A robot's wheel has a glass-filled nylon rim whose 3 mm web is clamped to a steel gearbox flange, 63 mm across, by six M5 cap screws on a 20 mm radius, each pulling about 4 kN; this part lies on the web's outer face and spreads that force. From the wheel's axis, a 19.9 mm pilot on the flange stands 4 mm above the web, and a plastic hub cap is held to the part by three M3 × 8 screws on a 27 mm radius, midway between M5 screws, which reach 4 mm below its outer face. The wheel passes up to 24 N m, works outdoors, and 320 parts are needed a year.

The web is the weak member. Under a bare M5 head, 8.5 mm across on a 5.5 mm hole, 4 kN would press on 33 mm²: about 120 MPa, too much for nylon that must stay tight. A metal disc clamps the web against the flange over some 2,500 mm², which is under 10 MPa for all six screws.

I make it 68 mm across, so that it covers the gearbox flange on the other side and leaves 5.5 mm of metal outside the M3 threads. At 5 mm thick it holds the 4 mm of M3 screw without letting it touch the web.

The middle hole is 20.6 mm, clear of the pilot, because the rim does the centring. The M5 holes are 5.5 mm.

A flat disc with round holes suits laser cutting from 6061-T6 plate. The three M3 holes are then drilled and tapped, and tumbling takes off the burrs. It needs no turning.

CAD program (build123d, mm):

```python
"""Hub plate."""

import math
from build123d import *

HUB_PILOT, HUB_BOLT_R, HUB_PLATE_D, HUB_PLATE_T = 20, 20, 68, 5
CAP_SCREW_R = 27
CLEAR = {3: 3.4, 4: 4.5, 5: 5.5, 6: 6.6}
LOW = (Align.CENTER, Align.CENTER, Align.MIN)


def ring(r, n, start=0):
    return [(r * math.cos(a), r * math.sin(a)) for a in (math.radians(start + 360 * k / n) for k in range(n))]


HUB_BOLTS, CAP_BOLTS = ring(HUB_BOLT_R, 6), ring(CAP_SCREW_R, 3, 90)

with BuildPart() as p:
    Cylinder(HUB_PLATE_D / 2, HUB_PLATE_T, align=LOW)
    Hole(HUB_PILOT / 2 + 0.3)
    with Locations(*HUB_BOLTS):
        Hole(CLEAR[5] / 2)
    with Locations(*CAP_BOLTS):
        Hole(1.5)

result = p.part
```
